This is the inner floor of a small patrol boat's equipment bay. Positions count from the centre line and from the forward bulkhead's aft face.

- The bay is 1,084 mm long between two bulkheads. Hull and frames are ASA.
- The floor's top lies 29 mm above the keel's inner face; the bottom rises from there at 4° to each side.
- Two battens, 30 mm wide, run 60 mm either side of the centre and end 25 mm short of each bulkhead. Their height will be made to suit.
- M5 screws come from above at (±113, 181.5), (±172, 207) and (±172, 545) mm. Nobody can reach underneath once the floor is in.
- Load: about 6 kg of electrics on the four rear screws, and half of each of two 16 kg batteries, resting on the first 165 mm between 3 and 223 mm from the centre.
- Yearly need: 20.

The floor is glued between ASA frames, so it is ASA as well, cut from 8 mm sheet. At the bay's full 1,084 mm there would be no room to lower it between the fixed bulkheads, nor for glue at its ends, so it is 1,082 mm long, 1 mm less at each end.

The width follows from the hull. With its underside 21 mm above the keel, a 600 mm wide sheet meets the rising bottom exactly at its edges. It therefore rests on four lines: two battens and two edges.

The longest span is 225 mm, from batten to edge. Half a battery is 78 N; as a single load in mid-span on a strip 165 mm wide it gives 2.5 MPa.

Since nobody reaches below, the threads must be captive. Six 6.5 mm holes take knurled tee nuts, pressed in from underneath before the floor is laid. Their 7.5 mm barrels stay within the 8 mm sheet. The two front corners are rounded to 10 mm.

The floor's ends are glued and its edges lie on the bottom, so without a drain, water that gets in would stand at the aft end instead of running to the keel; four rounded corners would leave slits of only 0.7 mm. It therefore has a 20 mm hole on the centre line, 25 mm from the rear bulkhead. That hole misses the water outside the edges, which could stand 8 mm deep against the sheet. Both rear corners are therefore cut off at 45°, 50 mm along each side: this opens a gap of up to 3.5 mm above the bottom, and the water runs past the battens' ends to the keel.

CAD program (OpenSCAD, mm):

```openscad
// Sole. Its origin is the middle of its underside, with y aft and z up; the forward bulkhead's aft face lies on y = -542.
// The constants for places along the boat count from the bow.

$fn = 96;
eps = 0.01;

SIDES = [1, -1];
HATCH_Y = 1435;
BULKHEAD_Y = [880, 1060, 2150];
BULKHEAD_T = 6;
SOLE_T = 8;
SOLE_W = 600;
SOLE_GAP = 1; // for glue, at each end
SOLE_DRAIN = [20, 25]; // diameter, and its middle's distance from the rear bulkhead
SOLE_CUT = 50; // along each side of the rear corners, which lets the water outside the edges run to the keel
TEE_NUT = [6.5, 7.5, 17, 1.2]; // barrel, its length, flange, its thickness
PACK = [220, 340, 170];
PACK_X = 113;
TRAY_T = 2;
STRAP_FOOT = 30;
GEAR_PLATE_Y = HATCH_Y;
RUNNER_X = 172;
RUNNER_BOLTS_Y = [-162, 176];
GEAR_PLATE_SCREWS = [for (side = SIDES, y = RUNNER_BOLTS_Y) [side * RUNNER_X, y]];

// A flat piece with rounded corners; holes are [diameter, places].
module plate(size, thickness, corner, holes = []) {
    linear_extrude(thickness)
        difference() {
            offset(r = corner)
                square([size[0] - 2 * corner, size[1] - 2 * corner], center = true);
            for (hole = holes, place = hole[1])
                translate(place)
                    circle(d = hole[0]);
        }
}

BAY = [BULKHEAD_Y[1] + BULKHEAD_T, BULKHEAD_Y[2]];
BAY_Y = (BAY[0] + BAY[1]) / 2;
BAY_L = BAY[1] - BAY[0];
TRAY_Y = BULKHEAD_Y[0] + BULKHEAD_T;
PACK_Y = TRAY_Y + 2 * TRAY_T + 0.5 + PACK[1] / 2;
STRAP_SCREW_Y = PACK[1] / 2 + TRAY_T + STRAP_FOOT / 2; // from the battery's middle aft to the screw of its strap
TEE_NUTS = concat(
    [for (p = GEAR_PLATE_SCREWS) [p[0], GEAR_PLATE_Y + p[1]]],
    [for (side = SIDES) [side * PACK_X, PACK_Y + STRAP_SCREW_Y]]
);

module sole() {
    length = BAY_L - 2 * SOLE_GAP;
    difference() {
        plate([SOLE_W, length], SOLE_T, 10, [
            [TEE_NUT[0], [for (p = TEE_NUTS) [p[0], p[1] - BAY_Y]]],
            [SOLE_DRAIN[0], [[0, BAY_L / 2 - SOLE_DRAIN[1]]]]
        ]);
        // a square on its tip cuts off each rear corner
        for (side = SIDES)
            translate([side * SOLE_W / 2, length / 2, -eps])
                cylinder(r = SOLE_CUT, h = SOLE_T + 2 * eps, $fn = 4);
    }
}

sole();
```
